A hoist motor is pulled out of its gear case together with the pinion on its shaft, through the oil seal. The pinion's tips measure 49.6 mm, while the shaft is only 30.03, so the seal needs a larger land to run on.

Take the case's back face as datum, positive into the case. The seal is 55 × 72 × 8, NBR, and lies from 0 to 8. The motor's flange is at −20 and the pinion begins at 41. Behind the seal the case has a throat of Ø60. The shaft turns at 1,450 rpm in either direction, in oil and some grit, and the land carries no load but the lip's. The pinion end enters the seal first. We build 300 hoists a year.

The lip rubs at π × 0.055 × 1,450/60 = 4.2 m/s, so the land has to be hard, round and free of spiral tool marks that would pump oil. The sleeve is turned from 42CrMo4 and hardened; then the bore is ground, and the land is plunge-ground without feed.

It measures 55 outside, 30 inside and 24 long. On the 30.03 shaft it is shrunk on with 0.03 mm of grip, which needs no key or screw and leaks nothing. It lies from −8 to 16. Its full diameter reaches 8 mm beyond the seal toward the motor and 4 mm toward the pinion, so small errors along the shaft don't matter, and it clears the throat by 2.5 mm all round.

The leading end has a cone, from 50.4 to 55 over 4 mm. The pinion passes the lip, and the cone then lifts it onto the land without cutting it.

The part in build123d (millimetres):

```python
"""Seal sleeve. z = 0 is its motor end, 8 mm outside the case's back face; z points into the case."""

from build123d import *

MOTOR_SHAFT_D = 30
INPUT_SEAL = (55, 72, 8)
SEAL_SLEEVE_L = 24
SEAL_LEAD_IN = (2.3, 4)  # DIN 3760: depth and length
CUT = Mode.SUBTRACT


def outline(points, plane=Plane.XY):
    """A polygon; a third number rounds that corner."""
    with BuildSketch(plane) as sketch:
        turn = sum(a[0] * b[1] - a[1] * b[0] for a, b in zip(points, [*points[1:], points[0]]))
        Polygon(*[p[:2] for p in points][::1 if turn > 0 else -1], align=None)
        for x, y, radius in (p for p in points if len(p) == 3):
            fillet(sketch.vertices().sort_by_distance((x, y, 0))[0], radius)
    return sketch.sketch


def profile(points):
    """Half a section in (radius, z), to revolve about z."""
    return outline(points, Plane.XZ)


def seal_lead_in(d, z):
    """The cone that lifts a seal's lip onto a land which ends at z."""
    depth, length = SEAL_LEAD_IN
    revolve(profile([(d / 2 - depth, z), (d / 2, z), (d / 2, z - length)]), Axis.Z, mode=CUT)


def ring(inner, outer, height):
    with BuildPart() as part:
        with BuildSketch():
            Circle(outer / 2)
            Circle(inner / 2, mode=CUT)
        extrude(amount=height)
    return part.part


# shrunk on; hardened and ground, and larger than the pinion
with BuildPart() as part:
    add(ring(MOTOR_SHAFT_D, INPUT_SEAL[0], SEAL_SLEEVE_L))
    seal_lead_in(INPUT_SEAL[0], SEAL_SLEEVE_L)

result = part.part
```
